This wall crosses a switchgear cabinet. In front are cable bays; behind is the room into which a faulty gas tank blows off. Origin: floor, cabinet centre, front face of the wall; x right, y back, z up.

- Close the section from x −325 to 325, from the floor to the tank's underside at z 625.
- Side sheets: M6 screws from outside at y 20, z 18, 81, 346 and 612. No spanner reaches inside.
- Floor pan, against the front face: M6 screws from behind into its own nuts, x ±27 and ±298, z 13.
- Divider, against the front face: M6 screws from the front, x 0, z 220 and 560.
- Earth bar on spacers in front: M10 bolts with loose nuts, x ±190 and 110, z 120.
- 100 mm is free behind.
- Indoor air, some condensation. 600 a year.

Three neighbours lie against the front, so that face stays flat and all folds go to the rear. The wall is one 2 mm galvanised sheet, laser cut and folded. It needs no coating, and 600 a year would not repay a press tool.

Side and top flanges are 36 mm deep. The side screws sit 20 mm back, which leaves 16 mm to the flange's edge and keeps their nuts off the bend. The top flange lies under the tank and stiffens the 650 mm edge against the blast.

Where no spanner reaches, 8.7 mm holes take pressed-in M6 nuts: four in each side flange and two for the divider. The floor pan has its own nuts, so it gets plain 6.6 mm holes. The earth bar gets 11 mm ones. At the upper corners each flange stops 4 mm short, so that the folds don't collide.

The model, in OpenSCAD:

```openscad
// Partition.

$fn = 96;

function grid(us, vs) = [for (u = us, v = vs) [u, v]];
function both(half, middle = 0) = [middle - half, middle + half];
function about(centre, points) = [for (p = points) p - centre];

CLEAR_6 = 6.6;
CLEAR_10 = 11;
CLINCH_HOLE_6 = 8.7;
BAY = 325;
SHEET = 2;
FLANGE = 36;
PARTITION_BOLTS = grid([454], [18, 81, 346, 612]);
PARTITION_Y = 434;
DIVIDER_ZS = [220, 560];
SILL_BOLTS = grid([27, 298], [13]);
TANK_Z = 625;
EARTH_STUD_X = 110;
EARTH_BAR_Z = 120;
EARTH_BAR_BOLTS = both(190);
eps = 0.01;

// Holes along z, through everything.
module drill(spots, d) {
    for (p = spots)
        translate(p) cylinder(d = d, h = 3000, center = true);
}

// Profile of a bend and its flange, inside radius t; length is the outside length.
module fold(length, t) {
    translate([-eps, 0]) square([2 * eps, t]);
    intersection() {
        translate([0, 2 * t]) difference() {
            circle(2 * t);
            circle(t);
        }
        square(2 * t);
    }
    translate([t, 2 * t]) square([t, length - 2 * t]);
}

// Folded sheet with its web's outer face on y = 0 and flanges left, right and on top.
module tray(half, height, t, flange) {
    u = half - 2 * t;
    v = height - 2 * t;
    translate([-u, 0, 0]) cube([2 * u, t, v]);
    for (side = [0, 1])
        mirror([side, 0, 0])
            translate([u, 0, 0])
                linear_extrude(v) fold(flange, t);
    translate([0, 0, v])
        rotate([0, -90, 0])
            linear_extrude(2 * u, center = true) fold(flange, t);
}

difference() {
    tray(BAY, TANK_Z, SHEET, FLANGE);
    rotate([90, 0, 90])
        drill(about([PARTITION_Y, 0], PARTITION_BOLTS), CLINCH_HOLE_6);
    rotate([90, 0, 0]) {
        drill([for (side = [-1, 1], p = SILL_BOLTS) [side * p[0], p[1]]], CLEAR_6);
        drill(grid([0], DIVIDER_ZS), CLINCH_HOLE_6);
        drill(grid(concat(EARTH_BAR_BOLTS, [EARTH_STUD_X]), [EARTH_BAR_Z]), CLEAR_10);
    }
}
```
